The camera head of a pipe crawler turns on a hollow spindle. This gear drives the spindle, and has to slip on it when the head is knocked. Distances are from the spindle's shoulder, towards its end.

- Spindle: 17 mm, with a shoulder of 20 mm diameter.
- Clutch: three disc springs, 17.3 x 27.7, seated at 8.9 and pressing with 240 N. Their ring nut, 24 mm, reaches to 14.3.
- Pinion: steel, module 0.7, 28 teeth, 20°, 4 mm wide from 17.9, at 31.5 mm centres.
- A fixed boss of 28 mm diameter comes in from the end as far as 15.4.
- The housing has a 29 mm opening up to 2.9, then a 40 mm bore up to 15.4. From there the room round the boss is 46.4 mm in diameter, up to a wall at 22.4.
- Torque 0.6 N m, 9 rpm; in a sealed housing, dry inside; 60 a year.

The pinion runs further out than the clutch, and a fixed boss reaches in between. So the gear becomes a cup: its floor is clamped on the spindle, and its rim carries the teeth over springs, nut and boss. The inside is 30 mm in diameter, which leaves 1 mm round the boss.

The centres and the pinion give 62 teeth. The rim, 44.8 over its tips, starts only at 17.9, past the 40 mm bore; up to there the cup is 34. A 23 mm hub passes the narrow opening and rests on the spindle's shoulder.

Springs on one side and shoulder on the other make the clutch. With a friction of 0.15, 240 N slips at about 0.65 N m, just over the working torque. That friction needs grease: bare brass on steel has about 0.35, and would hold to 1.5 N m in a knock. So the shoulder, the springs and the nut's face get a film of grease before they are put together.

Brass C360 rubs on the stainless spindle without seizing, and it turns and hobs easily. At 30 N of tooth force its 4 mm teeth see about 27 MPa.

The part in CadQuery (millimetres):

```python
"""Rotation wheel. The spindle's shoulder lies at z = -4.9, and its end towards +z."""

import math
import cadquery as cq

LEAD = 0.5  # lead-in of bores and shaft ends
ROLL_M = 0.7
ROLL_WHEEL = 62
ROLL_TEETH_Y = 13
ROLL_PINION_W = 4
ROLL_TIP_D = ROLL_M * (ROLL_WHEEL + 2)
SPINDLE_BEARINGS_Y = (-24.5, -12)


def corners(section):
    """A turned section's (diameter, z[, chamfer]) corners as (radius, z) points."""
    points, out = [cq.Vector(c[0] / 2, c[1]) for c in section], []
    for k, (corner, p) in enumerate(zip(section, points)):
        ends = [p + (q - p).normalized() * corner[2] for q in (points[k - 1], points[(k + 1) % len(points)])] if len(corner) > 2 else [p]
        out += [(e.x, e.y) for e in ends]
    return out


def turned(section):
    return cq.Workplane("XZ").polyline(corners(section)).close().revolve(360, (0, 0, 0), (0, 1, 0))


def flank(module, teeth, backlash):
    """Radius and half the tooth's angle along an involute flank of 20 degrees, from root to tip."""
    pitch_r, angle = module * teeth / 2, math.radians(20)
    base, root, tip = pitch_r * math.cos(angle), pitch_r - 1.25 * module, pitch_r + module
    involute = lambda a: math.tan(a) - a
    half = lambda r: (math.pi * module - backlash) / (4 * pitch_r) + involute(angle) - involute(math.acos(min(base / r, 1)))
    start = max(base, root + 0.3 * module)
    return [(r, half(r)) for r in (root, start, (start + tip) / 2, tip)]


def tooth_gaps(module, teeth, z, width):
    """The gaps of a spur gear that has a tooth on +x."""
    side = [(r * math.cos(math.pi / teeth - a), r * math.sin(math.pi / teeth - a)) for r, a in flank(module, teeth, 0.16 * module)]
    other = [(x, -y) for x, y in side]
    gap = (
        cq.Workplane("XY", origin=(0, 0, z))
        .moveTo(*other[1])
        .lineTo(*other[0])
        .lineTo(*side[0])
        .lineTo(*side[1])
        .threePointArc(side[2], side[3])
        .lineTo(side[3][0] + module, side[3][1])
        .lineTo(other[3][0] + module, other[3][1])
        .lineTo(*other[3])
        .threePointArc(other[2], other[1])
        .close()
        .extrude(width)
        .val()
    )
    return cq.Workplane("XY").polarArray(0, 180 / teeth, 360, teeth).eachpoint(lambda loc: gap.moved(loc))


ROLL_WHEEL_Y = SPINDLE_BEARINGS_Y[1] + 7.1
ROLL_WHEEL_SECTION = [(17, ROLL_WHEEL_Y, 0.3), (23, ROLL_WHEEL_Y), (23, -1), (34, -1, LEAD), (34, ROLL_TEETH_Y), (ROLL_TIP_D, ROLL_TEETH_Y), (ROLL_TIP_D, ROLL_TEETH_Y + ROLL_PINION_W),
                      (30, ROLL_TEETH_Y + ROLL_PINION_W, LEAD), (30, 4), (17, 4)]  # a cup round its clutch

wheel = turned(ROLL_WHEEL_SECTION).cut(tooth_gaps(ROLL_M, ROLL_WHEEL, ROLL_TEETH_Y, ROLL_PINION_W))

result = wheel
```
